This propeller turns clockwise, seen from above, and lifts a quarter of a 94 g toy quadcopter, 0.23 N in the hover, at no more than 1.2 mN m lasting torque; the motor peaks at 2 mN m. It fits a plain 1 mm shaft that stands 6 mm above the motor's top face, which is the datum; the motor's housing rises 1.1 mm above that face, the craft's body and guard leave a radius of 36.5 mm free, and a guard strut reaches up to the datum's level at 32 mm radius. It will hit furniture, it is changed by hand, our moulds fill walls down to 0.7 mm in the easiest-flowing plastics, and 200,000 are needed yearly.

Hover power falls as diameter grows, so the propeller fills most of the free radius: 65 mm across, which leaves 4 mm at the tips. I estimate 1.1 mN m at 19,500 rpm, still to be tested.

PP bends when a blade hits something, and it flows well enough for thin blades. They are 0.75 mm thick at the tip and 1.1 mm near the hub, above the 0.7 mm limit. The section stays nearly full far back, so that the melt reaches the 0.25 mm trailing edge.

The blades twist from 24° near the hub to 9.5° at the tip, because the tip moves faster through the same inflow. The chord is widest, 7.4 mm, at 14 mm radius.

The hub starts 1.5 mm above the datum and clears the motor's housing by 0.4 mm. Its bore is 0.94 mm, held within 0.03, so it always grips the shaft by 0.03 to 0.09 mm. The bore is 4.5 mm deep; its lead-in and the chamfer on the shaft's end take 0.3 mm each, which leaves 3.9 mm of grip.

The part in CadQuery (millimetres):

```python
"""Propeller CW. z points up, and the datum, the motor's top face, lies at z = 29.2 (MOTOR_TOP)."""

import math
import cadquery as cq

MOTOR_TOP = 29.2
SHAFT_OUT = 6
PROP_D, HUB_D, HUB_Z, HUB_TOP, BLADE_Z, PROP_BORE = 65, 4.4, 30.7, 37, 33.6, 0.94
BLADE = [(1.2, 2.8, 26, 1.3, 0), (4.5, 5.4, 24, 1.1, -0.2), (9, 7, 20, 0.95, -0.4), (14, 7.4, 16, 0.9, -0.4), (20, 7.1, 13, 0.85, -0.3), (26, 6.2, 11, 0.85, 0), (30.5, 4.8, 10, 0.8, 0.2), (PROP_D / 2, 2.8, 9.5, 0.75, 0.2)]
BLADE_CAMBER, BLADE_TAIL = 0.04, 0.25  # of the chord; thickness of the trailing edge
AEROFOIL = [(0.02, 0.42), (0.08, 0.73), (0.2, 0.95), (0.35, 1), (0.55, 0.98), (0.8, 0.84)]


def resampled(rows, count, span=4):
    """Rows at even steps, on curves that pass through the given ones without overshoot."""
    steps = [math.hypot(b[0] - a[0], max(abs(v - u) for u, v in zip(a[1:span], b[1:span]))) for a, b in zip(rows, rows[1:])]
    rates = [[(v - u) / h for u, v in zip(a, b)] for a, b, h in zip(rows, rows[1:], steps)]
    slopes = [rates[0], *([2 * p * q / (p + q) if p * q > 0 else 0 for p, q in zip(a, b)] for a, b in zip(rates, rates[1:])), rates[-1]]
    out = []
    for i in range(count):
        s, k = i * sum(steps) / (count - 1), 0
        while k < len(steps) - 1 and s > steps[k]:
            s, k = s - steps[k], k + 1
        t, h = s / steps[k], steps[k]
        out.append(tuple((1 + 2 * t) * (1 - t) ** 2 * a + t * (1 - t) ** 2 * h * p + t * t * (3 - 2 * t) * b + t * t * (t - 1) * h * q for a, b, p, q in zip(rows[k], rows[k + 1], slopes[k], slopes[k + 1])))
    return out


def blade_point(row, along, lift=0.0):
    """A point of an anticlockwise blade's section: along runs from the nose, 0, to the trailing edge, 1, and lift from the camber line."""
    x, chord, pitch, _, lead = row
    ahead, pitch = chord * (0.5 - along), math.radians(pitch)
    return cq.Vector(x, lead + ahead * math.cos(pitch), BLADE_Z + ahead * math.sin(pitch) + 4 * BLADE_CAMBER * chord * along * (1 - along) + lift)


def blade_body():
    wires = []
    for row in resampled(BLADE, 16, span=2):
        side = [(0, 0), *[(along, share * row[3] / 2) for along, share in AEROFOIL], (1, BLADE_TAIL / 2)]
        upper, lower = [
            cq.Edge.makeSpline([blade_point(row, along, s * half) for along, half in side], parameters=[math.sqrt(along) for along, _ in side])
            for s in (1, -1)
        ]
        tail = cq.Edge.makeLine(upper.endPoint(), lower.endPoint())
        wires.append(cq.Wire.assembleEdges([upper, tail, lower]))
    return cq.Workplane(obj=cq.Solid.makeLoft(wires))


def make_propeller_ccw():
    r, blade = HUB_D / 2, blade_body()

    # the domed top is level at the axis
    rim, drop = r - 0.05, r - 0.1
    dome = (rim**2 + drop**2) / (2 * drop)
    half_angle = math.atan2(drop, rim)
    hub = (
        cq.Workplane("XZ")
        .moveTo(0, HUB_Z)
        .lineTo(r - 0.1, HUB_Z)
        .lineTo(r, BLADE_Z)
        .lineTo(rim, HUB_TOP - drop)
        .threePointArc((dome * math.sin(half_angle), HUB_TOP - dome + dome * math.cos(half_angle)), (0, HUB_TOP))
        .close()
        .revolve(360, (0, 0, 0), (0, 1, 0))
    )

    bore = PROP_BORE / 2  # pressed on the 1 mm shaft
    shaft_hole = (
        cq.Workplane("XZ")
        .polyline([(0, HUB_Z), (bore + 0.3, HUB_Z), (bore, HUB_Z + 0.3), (bore, MOTOR_TOP + SHAFT_OUT), (0, MOTOR_TOP + SHAFT_OUT)])
        .close()
        .revolve(360, (0, 0, 0), (0, 1, 0))
    )
    return hub.union(blade).union(blade.rotate((0, 0, 0), (0, 0, 1), 180)).cut(shaft_hole)


result = make_propeller_ccw().mirror("XZ")
```
